A driverless pallet stacker carries its control units on a level deck under the console. 200 are needed a year, for dry indoor use.

Sizes are in mm, from the body's front face (rearwards) and its centre line.
- The deck closes the steel body shell and stiffens it. Inner faces: side walls 378 each side, rear wall 278 back with corners of about R129, front walls 8 back.
- The mast takes the middle 500 of the front, as far as 73 back.
- Computer: four M4 screws, 110 × 176 apart, centred 160 back and 130 left.
- Safety controller: two M4, 104 apart fore and aft, centred 78 back, 315 right.
- Sounder: two M4, 84 apart across, centred 66 back, 315 left.
- Two obstacle sensors: two M4 each, 70 apart across, centred 244 back, 188 each side.
- Circuit board: six M3 posts at 125 and 205 back, and 50, 125 and 200 right.
- Cable looms 40 across rise 228 back, 274 each side.
- The units weigh about 3 kg together.

Three kilograms of electronics ask little of the plate. Its thickness comes from the threads and from its work as a brace. I use S235 sheet of 4.76 mm: an M4 thread gets nearly seven turns in it, so the units screw straight down without nuts.

The part is one flat laser-cut blank. Its outline follows the shell's inner faces and the rear corners at R129, so it can be welded to the walls and holds the shell square. A notch 500 mm wide lets the mast in.

All 18 fixing holes are cut in the same pass as the outline, then tapped: twelve M4 and six M3. Each loom gets a 50 mm hole, which leaves room for a rubber grommet round a 40 mm bundle. There are no bends, because the welded edges already stiffen the sheet.

The model, in OpenSCAD:

```openscad
// Top deck.

$fn = 96;

SIDES = [-1, 1];  // right, left
HALF = 386;
REAR = -286;
CORNER = 134;
CORNER_X = REAR + CORNER;
CORNER_Y = HALF - CORNER;
WALL = 7.94;
INNER_CORNER = CORNER - WALL;
BULKHEAD_T = 7.94;
DECK_T = 4.76;
BAND_EASE = 3;
LOOM_X = -228;
LOOM_Y = 274;
LOOM_HOLE = 50;
WINDOW_Y = 188;
OUTER_X = -65;
OUTER_Y = 250;
BULKHEAD_X = OUTER_X - BULKHEAD_T;
BAY_Y = 315;
COMPUTER_AT = [-160, 130];
COMPUTER_HOLES = [110, 176];
SAFETY_AT = [-78, -BAY_Y];
SAFETY_HOLES = 104;
SOUNDER_AT = [-66, BAY_Y];
SOUNDER_HOLES = 84;
BOARD_AT = [-165, -125];
BOARD_HOLES = [150, 80];
OBSTACLE_X = -244;
OBSTACLE_HOLES = 70;  // its screws

// Four points of a rectangular hole pattern.
function corners_of(at, apart) =
    [for (i = SIDES, j = SIDES) at + [i * apart[0] / 2, j * apart[1] / 2]];

// Two points, du and dv apart, about a middle.
function pair_of(at, du = 0, dv = 0) =
    [for (s = SIDES) at + s * [du, dv] / 2];

DECK_UNIT_HOLES = concat(
    corners_of(COMPUTER_AT, COMPUTER_HOLES),
    pair_of(SAFETY_AT, du = SAFETY_HOLES),
    pair_of(SOUNDER_AT, dv = SOUNDER_HOLES),
    [for (s = SIDES) each pair_of([OBSTACLE_X, s * WINDOW_Y], dv = OBSTACLE_HOLES)]
);
BOARD_SCREWS = concat(corners_of([0, 0], BOARD_HOLES), pair_of([0, 0], dv = BOARD_HOLES[1]));
BOARD_POSTS = [for (p = BOARD_SCREWS) BOARD_AT + [-p[1], p[0]]];

module patch(x0, x1, y0, y1) {
    translate([x0, y0])
        square([x1 - x0, y1 - y0]);
}

module holes(d, points) {
    for (p = points)
        translate(p)
            circle(d = d);
}

// The body's outline from above with corners of that radius, as far as x = front.
// Ease rounds the corners further.
module plan(radius, front, ease = 0) {
    hull() {
        for (s = SIDES)
            translate([CORNER_X + ease, s * (CORNER_Y - ease)])
                circle(radius + ease, $fn = 360);
        patch(CORNER_X + ease, front, -CORNER_Y - radius, CORNER_Y + radius);
    }
}

linear_extrude(DECK_T)
    difference() {
        plan(INNER_CORNER, -WALL, ease = BAND_EASE);
        patch(BULKHEAD_X, 0, -OUTER_Y, OUTER_Y);
        holes(LOOM_HOLE, pair_of([LOOM_X, 0], dv = 2 * LOOM_Y));
        holes(4, DECK_UNIT_HOLES);
        holes(3, BOARD_POSTS);
    }
```
